Design the rear end of a 116 mm square servo motor, clipped to 146 mm across corners; depths run backward from its seam with the housing. It centres in a 104 mm bore and is held by M5 screws at (±46.5, ±33.5). A floating 47 x 14 mm bearing lies from −27 to −13 mm, with a 200 N spring, 2.2 mm high, behind it, and carries 290 N radially. An encoder, 56 mm across, reaches from −2 to 26 mm, its plug to 34 mm; its flat spring mount needs M3 seats at (±38, 0), −2.6 mm. Two connectors sit side by side on the +y side, 59 mm off the axis, at x = ±24.5 and depth 18 mm, each with a 16 mm lead hole and M3 screws on 27 x 20 mm. Lead sockets snap into 13 and 9 mm holes in a 3 mm wall at (±20, 33). The earth lead needs an M4 screw. A removable cover closes the end at 39 mm; IP64, 5,000 a year.

So many seats, posts and walls in one piece call for a die casting: A380, with draft throughout and about 0.5 mm of stock on machined faces. Away from the connectors, the outer walls grow from about 4.5 mm at the cover to 6 mm at the floor, and cores hollow the corner posts to keep sections even.

The register and bearing seat are turned in one set-up. The seat is 47.02 mm, so the bearing can slide. Its floor leaves the spring 2.2 mm. The 23 mm shaft hole is bored with the seat and can guide a pilot bar when the rotor goes in.

A 3 mm web takes the sockets and separates the windings from the encoder. The M3 posts and the earth post are spot-faced, and their tops stay unpainted.

Connector screw holes are 5.8 mm deep, with ribs behind them that keep them blind, so coolant has no way in through them. An O-ring groove in the register seals the seam. The M5 holes start outside that O-ring and open into the encoder's room, so each screw needs a copper sealing ring, 5 x 9 x 1 mm, under its head. The cover sits 4 mm deep on a continuous machined ledge, with a foam gasket between them. The small side pocket has no sealing or fixing role.

CAD program (FreeCAD, mm):

```python
"""Rear shield."""

import math

import FreeCAD as App
import Part
from FreeCAD import Vector

SQUARE = 116
ACROSS_CORNERS = 146
EDGE_R = 1
REAR_SEAM = 214
BODY_LENGTH = 253
LEAD_IN = 0.5
STOCK = 0.5
DRAFT_IN = 3
REGISTER_D, WELL_D = 104, 96  # the rear register; the stator has the same diameter
REGISTER_PLAY = 0.06
GROOVE_DEPTH = 1.6
GROOVE_WIDTH = 2.7
GROOVE_FROM = 2
M5_CLEAR = 5.5
REAR_BEARING, REAR_BEARING_AT = (20, 47, 14, 28.6), 187  # 6204 floats
FLOAT_FIT = 0.02  # G6 round the floating ring
WAVE_HIGH = 2.2
REAR_BEARING_END = REAR_BEARING_AT + REAR_BEARING[2]
REAR_LENGTH = BODY_LENGTH - REAR_SEAM
REAR_DRAFT = 0.8
POCKET_AT, POCKET_WIDTH, POCKET_LENGTH, POCKET_DEPTH, POCKET_CORNER = -22.5, 7, 11.5, 4, 2.1
REAR_WALL, REAR_FLOOR, REAR_WEB, CUP_DRAFT, CUP_R = 4.5, 4, 3, 1.6, 0.8
REAR_REGISTER = 9
REAR_HUB_D, REAR_SHAFT_HOLE = 55, 23  # the hole is bored with the bearing's seat, and guides the pilot bar that leads the rotor in
REAR_SCREW_AT = (46.5, 33.5)  # mirrored both ways; the heads pass inside the gasket's ledge
REAR_BOSS_R, REAR_BOSS_SIZE, REAR_BOSS_TOP = 6, (16.5, 19), 14
PHASE_WINDOW, SENSOR_WINDOW, WINDOW_AT = 13, 9, (20, 33)  # in the web, for the sockets of the stator's leads
GUARD_LENGTH = 8
GUARD_SEAT_D = 17.6
GUARD_SEAT = 1.2
SUPPORT_CIRCLE, EARTH_AT = 76, (0, 42)
POST_D, EARTH_TOP, POST_REACH, EARTH_THREAD, POST_SPOT_D = 9, 5.5, 50.5, 8.5, 12  # the posts' tops are spot-faced and stay bare
POST_CORE_D, POST_CORE_TOP, BOSS_CORE_D, BOSS_CORE_TOP, BOSS_CORE_AT = 9, 22, 5, 11, (52.5, 38)  # cores keep the corners' walls even
PAD_FACE, PAD_WIDTH, PAD_LENGTH = 59, 85, 33  # seat of the connectors
PAD_THREAD, PAD_RIB_WIDTH, PAD_RIB_FROM = 5.8, 7.5, 50.2  # ribs keep the connectors' screw holes blind
COVER_RIM = 1.5
COVER_SUNK = 4
COVER_CORNER = 4
COVER_CIRCLE = 128
COVER_POST_R = 5.5
SMALL_THREAD = 7.5
REAR_HUB_END = REAR_BEARING_AT - REAR_SEAM - 1
REAR_HUB_FLOOR = REAR_BEARING_END + WAVE_HIGH - REAR_SEAM
LEDGE = REAR_LENGTH - COVER_SUNK
REAR_INSET = (REAR_LENGTH + STOCK) * math.tan(math.radians(REAR_DRAFT))
ENCODER_AT = 212
SUPPORT_THICK = 0.6
SUPPORT_TOP = ENCODER_AT - SUPPORT_THICK - REAR_SEAM
CONNECTOR_X, CONNECTOR_Z = 24.5, 18
BASE_HOLES = (20, 27)
ELBOW_BORE = 16


def polar(radius, angle):
    return radius * math.cos(math.radians(angle)), radius * math.sin(math.radians(angle))


def lean(depth, draft):
    return depth * math.tan(math.radians(draft))


def quarter_turns(x, y):
    return [(x, y), (-y, x), (-x, -y), (y, -x)]


def mirrored(x, y):
    return [(x, y), (-x, y), (-x, -y), (x, -y)]


REAR_SCREWS = mirrored(*REAR_SCREW_AT)
COVER_SCREWS = quarter_turns(*polar(COVER_CIRCLE / 2, 45))
CORNER_CORES = [(COVER_SCREWS, POST_CORE_D, POST_CORE_TOP), (mirrored(*BOSS_CORE_AT), BOSS_CORE_D, BOSS_CORE_TOP)]
SUPPORT_SCREWS = [(SUPPORT_CIRCLE / 2, 0), (-SUPPORT_CIRCLE / 2, 0)]
PHASE_SOCKET_AT, SENSOR_SOCKET_AT = mirrored(*WINDOW_AT)[:2]
BASE_SCREWS = mirrored(BASE_HOLES[0] / 2, BASE_HOLES[1] / 2)
PAD_SCREWS = [(side * CONNECTOR_X + across, CONNECTOR_Z + along) for side in (1, -1) for along, across in BASE_SCREWS]


def profile(points, z=0.0, inset=0.0):
    """A closed wire at height z, from (x, y) or (x, y, fillet), counter-clockwise if drawn in by inset."""
    corners = []
    count = len(points)
    for i, point in enumerate(points):
        before, at, after = [Vector(*points[j % count][:2], z) for j in (i - 1, i, i + 1)]
        u, v = (at - before).normalize(), (after - at).normalize()
        cosine = u.dot(v)
        at = at + Vector(-u.y - v.y, u.x + v.x, 0) * (inset / (1 + cosine))
        if len(point) < 3:
            corners.append((at, None, at))
            continue
        # inner corners grow as the outer ones shrink
        radius = point[2] - math.copysign(inset, u.cross(v).z)
        reach = radius * math.sqrt((1 - cosine) / (1 + cosine))
        middle = at + (v - u).normalize() * (radius * (math.sqrt(2 / (1 + cosine)) - 1))
        corners.append((at - u * reach, middle, at + v * reach))
    edges = []
    for (start, middle, end), following in zip(corners, corners[1:] + corners[:1]):
        if middle is not None:
            edges.append(Part.Arc(start, middle, end).toShape())
        edges.append(Part.LineSegment(end, following[0]).toShape())
    return Part.Wire(edges)


def prism(points, z, height):
    return Part.Face(profile(points, z)).extrude(Vector(0, 0, height))


def drafted(points, z, height, draft):
    """A prism that narrows away from z; a negative height goes down."""
    return Part.makeLoft([profile(points, z), profile(points, z + height, lean(abs(height), draft))], True, True)


def revolved(points):
    """A section revolved about z, from (radius, z) or (radius, z, fillet)."""
    section = Part.Face(profile(points))
    section.rotate(Vector(0, 0, 0), Vector(1, 0, 0), 90)
    return section.revolve(Vector(0, 0, 0), Vector(0, 0, 1), 360)


def rectangle(x, y, width, length, corner):
    return [(x + a, y + b, corner) for a, b in mirrored(width / 2, length / 2)]


def octagon(inset=0.0):
    """Corners of the body's outline, drawn in by inset."""
    flat = SQUARE / 2 - inset
    short = (ACROSS_CORNERS / 2 - inset) * math.sqrt(2) - flat
    return [p for pair in zip(quarter_turns(flat, short), quarter_turns(short, flat)) for p in pair]


def outline(inset=0.0, corner=EDGE_R):
    return [(x, y, corner) for x, y in octagon(inset)]


def register_profile(diameter, length):
    """A shield's register from its tip to its shoulder, as (radius, distance from the shoulder)."""
    r, root, far = (diameter - REGISTER_PLAY) / 2, diameter / 2 - GROOVE_DEPTH, GROOVE_FROM + GROOVE_WIDTH
    return [(r - LEAD_IN, length), (r, length - LEAD_IN), (r, far), (root, far), (root, GROOVE_FROM), (r, GROOVE_FROM), (r, 0)]


def cup_mouth(inset, post_r):
    # the encoder's room, with a post for the cover in each corner
    side, post = SQUARE / 2 - inset, COVER_SCREWS[0][0] - post_r
    points = []
    for a, b, c in zip(quarter_turns(side, post), quarter_turns(post, post), quarter_turns(post, side)):
        points += [(*a, 2), (*b, post_r), (*c, 2)]
    return points


def earth_post(z, inset=0.0):
    x, y = EARTH_AT
    r, end = POST_D / 2 + 0.75 - inset, POST_REACH - inset
    nose = Part.Arc(Vector(x - r, y, z), Vector(x, y - r, z), Vector(x + r, y, z)).toShape()
    sides = Part.makePolygon([Vector(x + r, y, z), Vector(x + r, end, z), Vector(x - r, end, z), Vector(x - r, y, z)])
    return Part.Wire([nose] + sides.Edges)


def rear_shield_casting():
    web, tip, end, floor = REAR_WEB - REAR_REGISTER, -REAR_REGISTER, REAR_HUB_END - STOCK, REAR_HUB_FLOOR - STOCK
    register, bore, hole, well = REGISTER_D / 2 + STOCK, REAR_BEARING[1] / 2 - 0.25, REAR_SHAFT_HOLE / 2 - 0.7, WELL_D / 2
    casting = drafted(outline(corner=EDGE_R + REAR_INSET), -STOCK, REAR_LENGTH + STOCK, REAR_DRAFT)
    # the connectors' pad stands out from the side
    pad = drafted(rectangle(0, PAD_FACE + 0.8 - 5 / 2, PAD_WIDTH, 5, 1.5), -STOCK, PAD_LENGTH + STOCK, REAR_DRAFT)
    casting = casting.fuse(pad).removeSplitter()
    cup = drafted(cup_mouth(REAR_INSET + REAR_WALL, COVER_POST_R), REAR_LENGTH, REAR_FLOOR - REAR_LENGTH, CUP_DRAFT)
    cup = cup.makeFillet(CUP_R, [e for e in cup.Edges if abs(e.CenterOfMass.z - REAR_FLOOR) < 0.01])
    casting = casting.cut(cup)
    casting = casting.cut(Part.makeCylinder(well + 1, 2 * REAR_LENGTH, Vector(0, 0, -REAR_LENGTH)))
    casting = casting.fuse(revolved([
        (hole, floor), (bore - 0.55, floor, 0.8), (bore, end), (REAR_HUB_D / 2, end), (REAR_HUB_D / 2 + 0.8, tip, 2), (register - 0.25, tip), (register, -STOCK),
        (well + 2, REAR_FLOOR), (well, REAR_FLOOR, 1), (well - 0.6, web, 2), (hole + 0.4, web)])).removeSplitter()

    # bosses of the housing screws, and a pad under the pocket
    boss_from, boss_height = REAR_FLOOR - 1, REAR_BOSS_TOP - REAR_FLOOR + 1
    bosses = [
        drafted(rectangle(x, y, *REAR_BOSS_SIZE, REAR_BOSS_R - 0.5), boss_from, boss_height, DRAFT_IN)
        for x, y in mirrored(*[at - REAR_BOSS_R + size / 2 for at, size in zip(REAR_SCREW_AT, REAR_BOSS_SIZE)])]
    # the pad's foot lies in the boss beside it; the inner corner between them widens with the draft
    middle, top, boss_side = SQUARE / 2 - POCKET_DEPTH - 1.5, POCKET_AT + POCKET_WIDTH / 2 + 3, REAR_BOSS_R - REAR_SCREW_AT[1]
    bosses.append(drafted([
        (middle + 3, top, 1.5), (middle - 3, top, 1.5), (middle - 3, boss_side, 0.01),
        (middle - 5, boss_side), (middle - 5, boss_side - 2.5), (middle + 3, boss_side - 2.5)], boss_from, boss_height, DRAFT_IN))
    casting = casting.fuse(bosses).removeSplitter()

    # cored holes, drilled to size later
    cores = [Part.makeCone(M5_CLEAR / 2 - 0.9, M5_CLEAR / 2 - 0.25, REAR_BOSS_TOP - 0.5, Vector(x, y, 0.5)) for x, y in REAR_SCREWS]
    for places, core, top in CORNER_CORES:
        cores += [Part.makeCone(core / 2, core / 2 - lean(top, 2), top + STOCK, Vector(x, y, -STOCK)) for x, y in places]
    casting = casting.cut(cores)

    # the earth post, tied to the wall
    height = EARTH_TOP + STOCK - web + 1
    post = Part.makeLoft([earth_post(web - 1), earth_post(web - 1 + height, lean(height, DRAFT_IN))], True, True)
    casting = casting.fuse(post).removeSplitter()
    foot = App.BoundBox(-6, EARTH_AT[1] - 6, web - 0.5, 6, POST_REACH + 0.5, REAR_FLOOR + 1)
    casting = casting.makeFillet(CUP_R, [e for e in casting.Edges if foot.isInside(e.BoundBox)])

    # posts of the torque support
    height, r = SUPPORT_TOP + STOCK - web + 1, POST_D / 2 + 0.25
    posts = [Part.makeCone(r, r - lean(height, DRAFT_IN), height, Vector(x, y, web - 1)) for x, y in SUPPORT_SCREWS]
    casting = casting.fuse(posts).removeSplitter()
    casting = casting.makeFillet(CUP_R, [
        e for e in casting.Edges
        if any((e.CenterOfMass - Vector(x, y, web)).Length < 0.01 for x, y in SUPPORT_SCREWS)])

    # each rib runs up from the floor, behind a front and a rear screw of the pad
    ribs = [
        drafted(rectangle(x, PAD_RIB_FROM + 6 / 2, PAD_RIB_WIDTH, 6, 2), REAR_FLOOR - 1, PAD_LENGTH - REAR_FLOOR, CUP_DRAFT)
        for x in sorted({x for x, _ in PAD_SCREWS})]
    casting = casting.fuse(ribs).removeSplitter()
    casting = casting.cut(drafted(outline(REAR_INSET + COVER_RIM + 0.3, COVER_CORNER), REAR_LENGTH, STOCK - COVER_SUNK, 5))
    cores = [Part.makeCone(1.15, 1.55, SMALL_THREAD + 1, Vector(x, y, LEDGE + STOCK - SMALL_THREAD - 1)) for x, y in COVER_SCREWS]
    for place, window in ((PHASE_SOCKET_AT, PHASE_WINDOW), (SENSOR_SOCKET_AT, SENSOR_WINDOW)):
        cores.append(Part.makeCone(window / 2 - 0.1, window / 2 + 0.1, REAR_WEB + 0.5, Vector(*place, tip)))
    return casting.cut(cores)


far, bore, hole = ACROSS_CORNERS, (REAR_BEARING[1] + FLOAT_FIT) / 2, REAR_SHAFT_HOLE / 2
shield = rear_shield_casting()
shield = shield.cut(prism(rectangle(SQUARE / 2, POCKET_AT, 2 * POCKET_DEPTH, POCKET_WIDTH, POCKET_CORNER), 0, POCKET_LENGTH))

# register, bearing seat, cover seat, connector pad and holes
register = [(r, -z) for r, z in register_profile(REGISTER_D, REAR_REGISTER)]
shield = shield.cut(revolved([*register, (far, 0), (far, -REAR_REGISTER)]))
shield = shield.cut(revolved([
    (0, 0), (hole, 0), (hole, REAR_HUB_FLOOR + LEAD_IN), (hole + LEAD_IN, REAR_HUB_FLOOR), (bore, REAR_HUB_FLOOR),
    (bore, REAR_HUB_END + LEAD_IN), (bore + LEAD_IN, REAR_HUB_END), (far, REAR_HUB_END), (far, -REAR_LENGTH), (0, -REAR_LENGTH)]))
shield = shield.cut(prism(outline(REAR_INSET + COVER_RIM, COVER_CORNER), LEDGE, COVER_SUNK))

holes = [Part.makeCylinder(M5_CLEAR / 2, REAR_BOSS_TOP, Vector(x, y, 0)) for x, y in REAR_SCREWS]
holes += [Part.makeCylinder(4 / 2, SMALL_THREAD, Vector(x, y, LEDGE - SMALL_THREAD)) for x, y in COVER_SCREWS]
holes.append(Part.makeCylinder(POST_SPOT_D / 2, 2 * STOCK, Vector(*EARTH_AT, EARTH_TOP)))
holes.append(Part.makeCylinder(4 / 2, EARTH_THREAD, Vector(*EARTH_AT, EARTH_TOP - EARTH_THREAD)))
for x, y in SUPPORT_SCREWS:
    holes.append(Part.makeCylinder(POST_SPOT_D / 2, 2 * STOCK, Vector(x, y, SUPPORT_TOP)))
    holes.append(Part.makeCylinder(3 / 2, REAR_LENGTH, Vector(x, y, -REAR_REGISTER - 1)))
shield = shield.cut(holes)

shield = shield.cut(Part.makeBox(SQUARE, 2, SQUARE, Vector(-SQUARE / 2, PAD_FACE, -SQUARE / 2)))
inward = Vector(0, -1, 0)
holes = []
for x in (CONNECTOR_X, -CONNECTOR_X):
    at = Vector(x, PAD_FACE, CONNECTOR_Z)
    holes.append(Part.makeCylinder(ELBOW_BORE / 2, GUARD_LENGTH + 1, at, inward))
    holes.append(Part.makeCylinder(GUARD_SEAT_D / 2, GUARD_SEAT, at, inward))
holes += [Part.makeCylinder(3 / 2, PAD_THREAD, Vector(x, PAD_FACE, z), inward) for x, z in PAD_SCREWS]
shield = shield.cut(holes)

result = shield.removeSplitter()
Part.show(result)
```
